- Permanent pivot of a small swivel caster: holds the fork to the plate above and lets it spin freely.
- Datum: swivel axis; z = 0 is the plate's underside.
- Plate: steel, 1 thick, hole 4.1.
- Fork: steel, 1 thick, top face at z = -1.49, hole 5.8. It turns on a ring of balls of 9 radius between the two.
- The caster wheel sits 14 off the axis with up to 6 N from the floor, so the fork tries to tip over the nearest ball.
- Room below the fork: at least 4 deep within 5 of the axis.
- Dry classroom, greased race.
- 20,000 a year.

The floor force acts 5 mm outside the ball ring, so the fork levers on the nearest ball and pulls on the pivot with 6 x 5 / 9 = 3.3 N. The strength is easy; the difficulty is closing the joint without clamping the swivel.

A shoulder solves that. It is 5.5 across and 2.79 long: the 1.49 gap, the fork's 1 mm and 0.3 of play. When the tail is set, the shoulder stops against the plate and the play stays. The tail is 4 across and spreads to a 6 mm head, 0.8 high, over the plate.

Below, a head 8.5 across and 1.4 high overlaps the fork's hole by 1.35 mm all round. Soft C10C steel forms in two blows and sets without cracking, and zinc plating protects it.

CAD program (build123d, mm):

```python
"""Swivel rivet."""

from math import cos, radians
from build123d import *

TYRE_D = 65
BOX_H = 23
AXLE_Z = TYRE_D / 2
DECK_Z = AXLE_Z + BOX_H / 2
STANDOFF_L = 12
STEEL_T = 1
PLATE_DISH = 1.8
BALL_D = 3
GROOVE_R = 1.55
RIDGE_R = 1.6
PLATE_WRAP = 33
FORK_WRAP = 47
RIVET_D, RIVET_SHOULDER_D, RIVET_HEAD, RIVET_SET_HEAD, SWIVEL_PLAY = 4, 5.5, (8.5, 1.4), (6, 0.8), 0.3
PLATE_Z = DECK_Z - STANDOFF_L
DISH_Z = PLATE_Z - STEEL_T - PLATE_DISH
BALL_Z = DISH_Z + (GROOVE_R + RIDGE_R) * (1 - cos(radians(PLATE_WRAP))) - BALL_D / 2
FORK_Z = BALL_Z - BALL_D / 2 + (GROOVE_R + RIDGE_R) * (1 - cos(radians(FORK_WRAP)))
RIVET_GRIP = DISH_Z - FORK_Z + STEEL_T + SWIVEL_PLAY


def turned(points):
    """A body of revolution about z through (radius, z) points."""
    with BuildPart() as body:
        with BuildSketch(Plane.XZ):
            Polygon(*points, align=None)
        revolve(axis=Axis.Z)
    return body.part


def rivet_body():
    """(radius, z) from the head up to the shoulder, which is z = 0."""
    r, under = RIVET_HEAD[0] / 2, -RIVET_GRIP - RIVET_HEAD[1]
    return [(0, under), (r - 0.5, under), (r, under + 0.5), (r, -RIVET_GRIP), (RIVET_SHOULDER_D / 2, -RIVET_GRIP), (RIVET_SHOULDER_D / 2, 0), (RIVET_D / 2, 0)]


r, top = RIVET_SET_HEAD[0] / 2, STEEL_T + RIVET_SET_HEAD[1]
with BuildPart() as rivet:
    add(turned(rivet_body() + [(RIVET_D / 2, STEEL_T), (r, STEEL_T), (r, top), (0, top)]))
    fillet(rivet.edges().group_by(Axis.Z)[-1], 0.5)

result = rivet.part
```
